- One of four rod aerials under a satellite, for 136 to 148 MHz. A network can match a rod shorter than a quarter wave.
- Datum: the pivot's axis, which the rod crosses.
- Its hub has a 4.05 mm hole through an 11 mm head, and the rod is bonded in it.
- For launch it lies flat under the base, resting in a catch 355 mm out; room ends at 430 mm. It then sees 20 g, with some resonance.
- In orbit the craft's spin of 160 rpm throws it out to a stop, where it arrives with about 0.2 J.
- Eight a year.

A quarter wave at 142 MHz is 528 mm, which the base can't hold. The rod runs 415 mm from the pivot, and the network makes up the rest. Behind the axis 4 mm remain, which keeps the butt inside the hub's head.

Hitting the stop is the hard case. Treated as a cantilever that its own mass bends in the first mode, a 4 mm rod that absorbs 0.2 J reaches √(32 × 71,700 × 200 / 5,140) = 299 MPa. That would bend 6061-T6 for good, as it yields at about 276 MPa; 7075-T6 stays under its yield of about 500 MPa, even if the higher modes add a third. At 20 g in the catch it sees only about 17 MPa, so even a tenfold resonance is safe.

It is drawn rod, sawn to 419 mm.

The model, in FreeCAD:

```python
"""Whip. About a fifth under a quarter wave at 142 MHz, matched by the coupling network. Drawn along z from the pivot."""

import FreeCAD as App
import Part
from FreeCAD import Vector

WHIP_D = 4
WHIP_LENGTH = 415
WHIP_BUTT = 4

result = Part.makeCylinder(WHIP_D / 2, WHIP_LENGTH + WHIP_BUTT, Vector(0, 0, -WHIP_BUTT))
Part.show(result)
```
